In a headphone's right cup, air leaks from behind the loudspeaker to the sockets and the button through the gap at the edge of the circuit board. That gap must be closed. Radii are from the centre of the cup's lower end arc, angles from its lowest point, heights from the board's back.

- Board edge at radius 30.6 mm, cut back to a flat 29.3 mm from the centre at the button (19°).
- Trim ring's inner wall at radius 31.2 mm, cut away over 14 mm at the button. The button's inner face is at radius 31.71 mm there and moves in 0.25 mm when pressed.
- Sockets at −42° and −18°.
- Under the board, a rubber wall encloses the sockets and the button. Its two ends rise into the gap at −51° and 40° and fill it there.
- A screw head on the board reaches out to radius 26.6 mm.
- The shell closes over it last. Its sloping inside is 0.6 mm high at radius 31.35 and 3 mm at 30.6.
- It must not push the shell open; only sound pressure acts.
- 50,000 a year.

The strip has to fill an uneven gap with almost no force, so it is soft closed-cell foam, die cut from 3 mm sheet with an adhesive back. Closed cells keep the air from passing through it.

It is a flat arc from −54° to 44°, which takes in both sockets and the button. It laps over both ends of the rubber wall, so that no air gets round the ends of the strip. The inner edge is at radius 27 mm. That clears the screw head by 0.4 mm and still leaves 2.3 mm on the board where the button's cut-out is deepest.

The outer edge is at radius 31.35 mm, just past the ring's wall, so the foam bridges the gap and touches the ring. At the button, where the ring is cut away, it seals against the shell alone and stays 0.1 mm clear of the pressed button. The shell's sloping inside meets only the outermost 0.8 mm and, being steep, presses that corner mainly inward. The seal is light. More foam there could catch under the shell's rim as it closes.

The part in FreeCAD (millimetres):

```python
"""Edge seal. Soft closed-cell foam on the board's back, over the gap at its edge. Drawn free: the shell's dome squeezes its edge by a fifth.
The arc's centre is at x = -33, its lowest point (0 degrees) lies towards +x, and z = 0 is the board's back"""

import FreeCAD as App
import Part
from FreeCAD import Vector

END_R = 33
RING_WALL = 1.65
EDGE_SEAL_INSETS, EDGE_SEAL_ARC, EDGE_SEAL_T = (RING_WALL, 6), (-54, 44), 3

outer, inner = EDGE_SEAL_INSETS
start, end = EDGE_SEAL_ARC

centre = Vector(-END_R, 0, 0)
axis = Vector(0, 0, 1)

profile = Part.Face(Part.makePolygon([
    Vector(-inner, 0, 0),
    Vector(-inner, 0, EDGE_SEAL_T),
    Vector(-outer, 0, EDGE_SEAL_T),
    Vector(-outer, 0, 0),
    Vector(-inner, 0, 0),
]))

result = profile.revolve(centre, axis, end - start).rotated(centre, axis, start)
Part.show(result)
```
